Dishes stand on this fixed shelf, halfway up a cabinet bay. Depths are in mm behind the front edges of the uprights.

- It fits between two uprights 1005 apart.
- Each upright holds it on three 8 mm dowels at depths of 85, 208 and 331, which enter the shelf by 20.
- The shut door's rear face is at 22.
- The back panel's front face is at 370. It is slid down past the shelf after the shelf is in place.
- Plates of 280 mm diameter must lie flat on it.
- It carries 100 N, spread out, with no visible sag.
- Heated rooms, 8 to 12% wood moisture; the uprights swell in depth.
- 600 are needed a year.

At 20 mm thick, the shelf has 6 mm of wood above and below each 8 mm dowel hole. Strength would allow less: 100 N spread over 1005 mm sags 5 × 100 × 1005³ / (384 × 10,000 × 216,000) = 0.6 mm, even if the ends are free to turn.

It is edge-glued acacia with the grain running from upright to upright. That is the stiff direction, and it makes the shelf swell in depth together with the uprights, so the dowels aren't forced apart.

The depth runs from 45 to 369 mm, which gives 324 mm for the plates. The last millimetre before the back panel is left free so that the panel can slide past.

A router cuts the outline, and a jig places three holes in each end, 21 mm deep for 20 mm of dowel. The long front edges are eased to 2 mm.

The model, in FreeCAD:

```python
"""Shelf."""

import FreeCAD as App
import Part
from FreeCAD import Vector

PANEL = 20
DOOR_W = 498
GAP = 3
OPEN_W = 2 * DOOR_W + 3 * GAP
EASE = 2
BACK_Y = 370
SHELF_Y, SHELF_REAR = 45, BACK_Y - 1  # the back slides down past the shelves
DOWEL = 8
EDGE_HOLE = 21
SHELF_DOWEL_Y = (85, 208, 331)


shelf = Part.makeBox(
    OPEN_W, SHELF_REAR - SHELF_Y, PANEL, Vector(-OPEN_W / 2, SHELF_Y, -PANEL / 2)
)
front_edges = [
    e
    for e in shelf.Edges
    if abs(e.CenterOfMass.y - SHELF_Y) < 0.001 and abs(e.CenterOfMass.x) < 0.001
]
shelf = shelf.makeFillet(EASE, front_edges)

holes = [
    Part.makeCylinder(DOWEL / 2, EDGE_HOLE, Vector(s * OPEN_W / 2, y, 0), Vector(-s, 0, 0))
    for s in (-1, 1)
    for y in SHELF_DOWEL_Y
]
shelf = shelf.cut(holes)

result = shelf
Part.show(result)
```
